An adjusting screw, M3 x 0.5, draws the two legs of a divider together, and this post ties the screw's end to one leg. The leg is 2.8 mm thick and 7 mm wide, with a 3 mm hole on its middle line. The screw crosses the hole's axis at a right angle, 3 mm above the leg's front face, and must be held fast in the post. As the tool opens, the leg turns 31° under the screw, so the post has to swivel freely yet never come out. Scribing pulls with at most 29 N, but the nut on the screw, turned against the closed legs as hard as finger and thumb can, at 0.15 N m, pulls with about 250 N (0.15 N m / (0.2 x 3 mm)). With the legs closed, a similar post on the other leg stands only 8 mm away, axis to axis. The tool sees oil and damp; 20,000 posts are needed a year.

The post has to be closed behind the leg after it goes in, so it is soft C10C steel, cold headed, cross drilled, tapped and nickel plated.

A 6 mm round head leaves 2 mm to the other post when closed and gives the screw 6 mm of thread, twice its diameter. It is also 6 mm high, which puts the screw at mid-height with 1.5 mm of metal above and below. One mouth of the thread is countersunk to lead the screw in. Thread-locking compound, wicked in afterwards, keeps the nut from turning the screw out.

The shank is 3.5 mm in diameter and 3.0 mm long, so before plating it has 0.1 mm of play in a 3.6 mm hole and 0.2 mm endways, and swivels. Its tail is hollow, so it rolls out into a 4.8 mm rim with too little force to swell the shank. The 29 N pull, 3 mm up, bends the shank to only 21 MPa, so it is the nut's 250 N that sets the size. In the leg's 3 mm hole the shank could be only 2.9 mm thick, and would be bent to 313 MPa, while soft C10C yields at about 250 MPa. At 3.5 mm the stress is 178 MPa. The leg's designer is therefore asked to open the hole from 3 to 3.6 mm, which leaves 1.7 mm of leg on either side. The other post takes the same pull, and the two legs are alike, so its designer is asked for the same 3.5 mm shank, 2.7 mm hollow and 4.8 mm rim.

The model, in CadQuery:

```python
"""Anchor post."""

import cadquery as cq

LEG_T = 2.8
POST_HOLE = 3.6  # asked of the leg's designer: a 3 mm hole leaves the shank too thin for the nut's pull
POST_D, POST_EDGE = 6, 0.5
POST_H = 6
SHANK_D, SHANK_L = POST_HOLE - 0.1, LEG_T + 0.2  # free to swivel when plated and riveted
HOLLOW_D, RIM_D, RIM_H = 2.7, 4.8, 0.4  # the hollow tail is rolled out behind the leg, with too little force to swell the shank
THREAD_D = 3
MOUTH = 0.15
CROSS_HOLE = cq.Workplane("XZ", origin=(0, -POST_D / 2, POST_H / 2))


def post_body():
    """Head, shank and rolled rim of both posts; the shoulder is on z = 0."""
    return (
        cq.Workplane("XY")
        .circle(POST_D / 2)
        .extrude(POST_H)
        .faces(">Z")
        .edges()
        .fillet(POST_EDGE)
        .faces("<Z")
        .workplane()
        .circle(SHANK_D / 2)
        .extrude(SHANK_L)
        .faces("<Z")
        .workplane()
        .circle(RIM_D / 2)
        .circle(HOLLOW_D / 2)
        .extrude(RIM_H)
        .faces("<Z")
        .edges()
        .fillet(3 * RIM_H / 4)
    )


result = (
    post_body()
    .copyWorkplane(CROSS_HOLE)
    .cskHole(THREAD_D, THREAD_D + 2 * MOUTH, 90)
)
```
